On our air-driven glove, a soft silicone tube 6 mm across makes a half-circle loop beside the wrist before it feeds the thumb. Whenever the thumb moves, the tube has to slide a little. Your part guides it.

Use the tube's axis as datum. At the guide's middle it lies 12.3 mm above the plane of the cloth, and it dips 10° toward the thumb's valve. The cuff is 2 mm neoprene. Cloth that can take an attachment lies only to one side, toward the middle of the wrist, 11 to 21 mm from the axis; nearer the axis it bends away downward. The tube enters and leaves at those 10° and must not kink or chafe. About 12 mm along the tube from the guide's middle sits a valve, so keep within 6 mm of that middle at the tube. When open, the valve's handle reaches back over the guide, 6.15 mm above the tube's axis.

Loads are light: the loop's own spring and a careless tug. 30,000 a year.

A sliding tube wants a smooth, slippery guide, so this is one moulding in PP. The sleeve is 10 mm across, which clears the valve's handle by 0.5 mm, and 9 mm long. Its bore is 6.8 mm at the throat, which leaves 0.4 mm all round the tube, and flares to 8 mm at both mouths for the slanting tube. The flare alone is not enough: it slopes by only 7.6°, so between bare edges the tube at 10° would have 0.16 mm left at the mouth away from the valve and only 0.01 mm at the other, where the valve's barb stretches it to 6.3 mm, and, pushed aside, would rub on them. Both mouth edges are therefore rounded to a 0.5 mm radius. That leaves 0.18 and 0.03 mm, so the tube will still touch at times, but then it lies on a smooth round. Two pins form the bore and its rounded mouths, and meet in the throat.

The sleeve stands on a 3.5 mm web at the edge of a round pad, 19 mm across and 2 mm thick. Apart from a rim of 1.75 mm under the sleeve, the pad lies to the side where there is cloth. It reaches 19 mm from the axis and rests on the cloth with its last 8 mm; the rest overhangs the bend.

It is sewn on through ten holes of 1.1 mm, in two arcs of six and four. They lie on the far side of the pad from the sleeve, 12 to 16.6 mm from the axis, where the cloth lies against the pad and the needle has room. The bore sits 12.7 mm above the pad's underside, which allows for 0.4 mm of sinking into the neoprene.

CAD program (CadQuery, mm):

```python
"""Tube holder. A bell-mouthed guide for the thumb's tube, on a round pad that is sewn to the cuff.

The origin is the middle of the pad's underside, with z away from the cloth. The sleeve's axis runs along y at x = -9.5, z = 12.7, its middle is at y = -4, and the valve lies toward +y.
"""

import math
import cadquery as cq

DRAFT = 1
THUMB_VALVE_AT = (-66.2, 9.8, 10.2)
THUMB_VALVE_DIP = 10
HOLDER_D, HOLDER_T, HOLDER_SINK, SLEEVE_BACK = 19, 2, 0.4, 12
SLEEVE_X, SLEEVE_Y, SLEEVE_D, SLEEVE_L, SLEEVE_WEB = -9.5, -4, 10, 9, 3.5
SLEEVE_BORE, SLEEVE_MOUTH = 6.8, 8  # the tube slides in it, so that the loop gives the thumb its slack
MOUTH_R = 0.5  # the tube slants more than the flare, and would rub on a bare edge
NEEDLE_D, NEEDLE_ROWS = 1.1, ((14.5, 6, 130), (8.5, 4, 110))  # each row's circle, holes and arc
SLEEVE_Z = round(THUMB_VALVE_AT[2] + SLEEVE_BACK * math.tan(math.radians(THUMB_VALVE_DIP)) + HOLDER_SINK, 1)

bore = (
    cq.Workplane("XY", origin=(SLEEVE_X, SLEEVE_Y, SLEEVE_Z))
    .polyline([
        (0, -SLEEVE_L / 2),
        (SLEEVE_MOUTH / 2, -SLEEVE_L / 2),
        (SLEEVE_BORE / 2, 0),
        (SLEEVE_MOUTH / 2, SLEEVE_L / 2),
        (0, SLEEVE_L / 2),
    ])
    .close()
    .revolve(360, (0, 0, 0), (0, 1, 0))
)

foot = (
    cq.Workplane("XY")
    .center(SLEEVE_X / 2, SLEEVE_Y)
    .rect(SLEEVE_WEB - SLEEVE_X, SLEEVE_L + 1)
    .extrude(HOLDER_T)
    .edges("|Z")
    .fillet(1)
)

web = (
    cq.Workplane("XZ", origin=(0, SLEEVE_Y, 0))
    .moveTo(SLEEVE_X + SLEEVE_WEB / 2, SLEEVE_Z / 2)
    .rect(SLEEVE_WEB, SLEEVE_Z - HOLDER_T)
    .extrude(SLEEVE_L / 2, taper=DRAFT)
)
half_sleeve = (
    cq.Workplane("XZ", origin=(0, SLEEVE_Y, 0))
    .moveTo(SLEEVE_X, SLEEVE_Z)
    .circle(SLEEVE_D / 2)
    .extrude(SLEEVE_L / 2, taper=DRAFT)
    .union(web)
)
sleeve = half_sleeve.union(half_sleeve.mirror("XZ", (0, SLEEVE_Y, 0)))

holder = (
    cq.Workplane("XY")
    .circle(HOLDER_D / 2)
    .extrude(HOLDER_T)
    .union(foot)
    .union(sleeve)
    .cut(bore)
    .edges("%CIRCLE")
    .filter(lambda edge: abs(edge.radius() - SLEEVE_MOUTH / 2) < 0.01)
    .fillet(MOUTH_R)
)
for circle, count, arc in NEEDLE_ROWS:
    needle_holes = (
        cq.Workplane("XY")
        .polarArray(circle / 2, -arc / 2, arc, count)
        .circle(NEEDLE_D / 2)
        .extrude(HOLDER_T)
    )
    holder = holder.cut(needle_holes)

result = holder
```
